An arm folds on this pin and must sink slowly when it is let go.
- The fork is 18 mm wide outside and 11.06 mm inside, reamed 6 mm. The arm's 10 mm tongue sits between two friction washers.
- Two nested disc springs, 12.5 × 6.2 × 0.7 mm, lie on one outer face of the fork and take up 1.48 mm when set. They must press the fork together with 1.1 kN.
- An M5 lock nut, 8 mm across flats and 6.2 mm high over its ring, sits on the opposite face.
- A collar slides over the whole hinge. Everything must stay within 22 mm of the arm's axis, which runs 12 mm from the pin's axis, level with the fork's middle.
- Worst load: 6.5 kN from the tongue, square to the pin.
- It works in the open air. Yearly need: 720.

At 6.5 kN in double shear a 6 mm pin sees 6,500/(2 × 28) = 116 MPa. Bending asks far more: each half of the load enters 2.5 mm from the pin's middle and leaves through an ear about 7 mm from it, so 3,250 × 4.5/21 gives some 700 MPa. Tempered 42CrMo4 yields at 900 MPa in bar this thin, so I turn the pin from it and need no heat treatment afterwards. The shank runs at 5.96 mm in the reamed holes.

Its length matters most. If the shoulder reached the fork's outer face, the nut would tighten on the pin and leave the springs loose. The shank therefore ends 1.2 mm inside the far ear. A relief groove follows, and the M5 thread starts level with the face. The nut then draws the head down on the springs.

The head is a hexagon, 8 mm across flats and only 2.5 mm high, milled after turning. Its outer corner lies about 21 mm from the arm's axis, so the collar passes. The thread reaches 7 mm past the fork, enough for the whole nut with its locking ring. Tumbling takes off the burrs, and 8 µm of zinc keeps rust away.

The part in build123d (millimetres):

```python
"""Hinge pin. Turned from tempered bar. z runs along the pin: 0 is the head's seat on the springs, and the shank points down."""

from build123d import *

FORK = 18
PIN_D, PIN_HEAD, PIN_SCREW, PIN_THREAD, PIN_RELIEF = 6, (8, 2.5), 5, 8.2, 1.2
HINGE_SPRING, HINGE_SPRING_H = (12.5, 6.2, 0.7), 0.78  # 1 high when free; two nested press the fork on its washers with 1.1 kN, for 2.8 N m: an arm that is let go sinks and stops
HINGE_STACK = HINGE_SPRING_H + HINGE_SPRING[2]


def turned(profile, axis=Axis.X):
    """The solid of revolution of (distance along the axis, diameter) corners."""
    with BuildPart() as solid:
        with BuildSketch(Plane.XZ):
            with BuildLine():
                Polyline(*[(a, d / 2) if axis.direction.X else (d / 2, a) for a, d in profile], close=True)
            make_face()
        revolve(axis=axis)
    return solid.part


PIN_SHOULDER = HINGE_STACK + FORK - PIN_RELIEF  # inside the far ear, so that the nut sets the springs
PIN_RUN, PIN_CORE = PIN_D - 0.04, PIN_SCREW - 1.2
HINGE_PIN = [(-PIN_SHOULDER - PIN_THREAD, PIN_SCREW - 1), (-PIN_SHOULDER - PIN_THREAD + 0.5, PIN_SCREW), (-PIN_SHOULDER - PIN_RELIEF, PIN_SCREW), (-PIN_SHOULDER - PIN_RELIEF, PIN_CORE),
             (-PIN_SHOULDER, PIN_CORE), (-PIN_SHOULDER, PIN_RUN - 0.7), (-PIN_SHOULDER + 0.35, PIN_RUN), (0, PIN_RUN)]


def pin_head_outline():
    with BuildSketch() as head:
        RegularPolygon(PIN_HEAD[0] / 2, 6, major_radius=False)
    return head.sketch


head = pin_head_outline()
with BuildPart() as pin:
    add(turned([(HINGE_PIN[0][0], 0), *HINGE_PIN, (0, 0)], Axis.Z))
    extrude(head, amount=PIN_HEAD[1])

result = pin.part
```
